An upright shaft carries up to 0.131 N m from a spur gear down to a bevel pinion in a robot vacuum's greased drive, at about 190 rpm, and 60,000 are needed a year. From the floor, the acetal pinion has a 2.92 mm bore from z 22.5 to its back face at z 28.8, with its teeth centred 4.9 mm below that face at a mean radius of 3.7 mm; the nylon gear has the same bore from z 50.9 to 56.7. Plastic bearings support the shaft from z 28.8 to 32.8 in a 4.2 mm bore and from z 57.3 to 60.5 in a 3.2 mm one, and both gears must end up at their heights without measuring.

Two stops are what this shaft is about. It is 4 mm thick in the middle and 3 mm at both ends. The shoulders lie at z 28.8 and 50.9, and each gear is pressed on until it meets one. The middle part is 22.1 mm long, the ends 6 and 9.6 mm. The ends are 0.08 mm larger than the gears' bores, and the upper one continues into the top bearing. Smooth ends would grip too little: in the nylon gear, about 20 MPa at a friction of 0.15 holds 0.15 x 20 x π x 3²/2 x 5.5 = 233 N mm when new, but only about 78 of the 131 N mm once creep has taken two thirds of the pressure. So both ends have a straight knurl of 0.5 mm pitch, 3.04 mm over its crests, from z 23.1 to 28.5 and from z 51.2 to 56.4; the end in the top bearing stays smooth. About 19 crests stand 0.06 mm deep in the bore, and the torque's 131/1.5 = 87 N presses their flanks with 87/(19 x 0.06 x 5.2) = 15 MPa, which nylon bears even with no friction left. The program draws each knurl as a plain band over its crests.

At the lower shoulder the 3 mm end is loaded most. The tooth force is 131/3.7 = 35 N, or 37 N with its radial part. At 4.9 mm that bends the end by 182 N mm, about 70 MPa, and the torque adds 25 MPa of shear. Stainless 304 carries this with ease.

Even at 60,000 a year the steps are turned from 4 mm bar, and the knurls rolled, on an automatic lathe, which wastes 0.7 g of steel apiece. Heading can't make them: the middle would take 39 mm of 3 mm wire, or 13 diameters, and two blows upset about 4.5. Squeezing the ends down from 4 mm wire would leave sloping shoulders. Chamfers of 0.3 mm lead the ends into the bores.

The part in FreeCAD (millimetres):

```python
"""Drive shaft, upright; z = 0 is its lower end, 22.8 mm above the floor."""

import FreeCAD as App
import Part
from FreeCAD import Vector

WELL_TOP = 37
EAR_THICK = 2
TURRET_TOP = 30.8
TURRET_ROOF = TURRET_TOP - EAR_THICK
SHAFT_D, SHAFT_END_D, ROD_END = 4, 3, 0.3
KNURL, KNURL_GAP = 0.04, 0.3  # the knurl adds to the ends' diameter, and stops short of the shoulders and of the gear's top
DRIVE_HUB = 5.8  # height of the spur gear with its hub
SHAFT_Z, SHAFT_TOP = 22.8, 60.5
WORM_WHEEL_W = 3.5
WORM_L = 10
WORM_START = -6
MOTOR_FACE = -9  # place of the drive motor's face along the motor's axis
WORM_SHAFT = WORM_START + WORM_L - MOTOR_FACE  # length of the drive motor's own shaft, not of this one
DRIVE_MOTOR = dict(d=24.2, flats=18.3, body=30.8, cap=6, tabs=3.5, shaft=WORM_SHAFT, boss=8, boss_high=2, screws=())
PLATE_T = 2
DRIVE_FLOOR = WELL_TOP + PLATE_T
DRIVE_SPLIT = DRIVE_FLOOR + DRIVE_MOTOR["flats"] / 2
DRIVE_GEAR_Z = DRIVE_SPLIT + WORM_WHEEL_W / 2 + 1


def rod(steps, end=ROD_END):
    """A rod of (diameter, length) steps, chamfered at both ends."""
    parts, z = [], 0
    for d, length in steps:
        parts.append(Part.makeCylinder(d / 2, length, Vector(0, 0, z)))
        z += length
    shape = parts[0].multiFuse(parts[1:]).removeSplitter()
    rims = [e for e in shape.Edges
            if abs(e.CenterOfMass.z) < 1e-4 or abs(e.CenterOfMass.z - z) < 1e-4]
    return shape.makeChamfer(end, rims)


SHAFT_STEPS = [(SHAFT_END_D, TURRET_ROOF - SHAFT_Z), (SHAFT_D, DRIVE_GEAR_Z - TURRET_ROOF), (SHAFT_END_D, SHAFT_TOP - DRIVE_GEAR_Z)]
KNURLS = [(ROD_END, TURRET_ROOF - SHAFT_Z - KNURL_GAP),
          (DRIVE_GEAR_Z - SHAFT_Z + KNURL_GAP, DRIVE_GEAR_Z + DRIVE_HUB - SHAFT_Z - KNURL_GAP)]

pin = rod(SHAFT_STEPS)
# Straight knurls of 0.5 mm pitch that grip the gears, drawn as plain bands over their crests
crest = (SHAFT_END_D + KNURL) / 2
for low, high in KNURLS:
    pin = pin.fuse(Part.makeCylinder(crest, high - low, Vector(0, 0, low)))

result = pin.removeSplitter()
Part.show(result)
```
